If a robot overruns the end of its base axis, a sliding steel stop hits this buffer, which must take the blow once and then be replaced. There is one at each end: 600 a year.

It lies in a pocket in the iron base, 40 mm wide and 26 mm deep. The datum is the pocket's far wall, square to the blow. The stop meets the buffer 78 mm from it with a flat face 27 mm high, 24 mm wide at its narrowest. An M6 thread, 12 mm deep, is in the floor 12 mm from the far wall, on the line of the blow. Screws go in from above.

The blow brings 3.3 kJ, of which friction under the sliding stop takes about 0.3. The stop may travel 50 mm at most, and the force must stay under 125 kN. The robot's own motor can lean on the buffer with 32 kN, which must not crush it.

A solid block short enough for this pocket either barely yields or pushes back too hard. A thin square tube struck on its end folds at a nearly steady force, so I use 25 x 25 x 3 mm hollow section in S235, sawn to 78 mm.

By the usual folding formula it gives 13.06 x 300 MPa x 22^(1/3) x 3^(5/3) = 68 kN on average. 3.0 kJ then takes 44 mm. The tube can fold about 45 mm, so the margin is thin, and a drop test must confirm it.

One M6 screw holds it. The upper wall has an 11 mm hole that lets the head through, and the lower wall has a 6.6 mm hole under it. These holes leave 188 of the tube's 241 mm², so the first fold starts there. The motor's 32 kN puts 170 MPa on that section, below yield.

The model, in CadQuery:

```python
"""J1 buffer. It lies on z = 0. x = 0 is the middle of its length, and the pocket's far wall is at x = 39."""

import cadquery as cq

CLEARANCE = {3: 3.4, 4: 4.5, 5: 5.5, 6: 6.6, 8: 9, 10: 11, 12: 13.5, 16: 17.5, 20: 22}
COUNTERBORE = {4: 8, 5: 9.5, 6: 11, 8: 14, 10: 17.5, 12: 20, 16: 26}

J1_BUFFER, J1_BUFFER_WALL, J1_BUFFER_CORNER, J1_BUFFER_BOLT = (78, 25), 3, 6, [(27, 0)]  # length and side of a hollow section to EN 10219; its holes start the first fold

length, side = J1_BUFFER
hollow = side - 2 * J1_BUFFER_WALL

bore = (
    cq.Workplane("XY", origin=(0, 0, side / 2))
    .box(2 * length, hollow, hollow)
    .edges("|X")
    .fillet(J1_BUFFER_CORNER - J1_BUFFER_WALL)
)

tube = (
    cq.Workplane("XY", origin=(0, 0, side / 2))
    .box(length, side, side)
    .edges("|X")
    .fillet(J1_BUFFER_CORNER)
    .cut(bore)
)

# The screw's head passes the top wall and bears on the bottom one
result = (
    tube.copyWorkplane(cq.Workplane("XY", origin=(0, 0, side)))
    .pushPoints(J1_BUFFER_BOLT)
    .circle(COUNTERBORE[6] / 2)
    .cutBlind(-side / 2)
    .copyWorkplane(cq.Workplane("XY", origin=(0, 0, side)))
    .pushPoints(J1_BUFFER_BOLT)
    .hole(CLEARANCE[6])
)
```
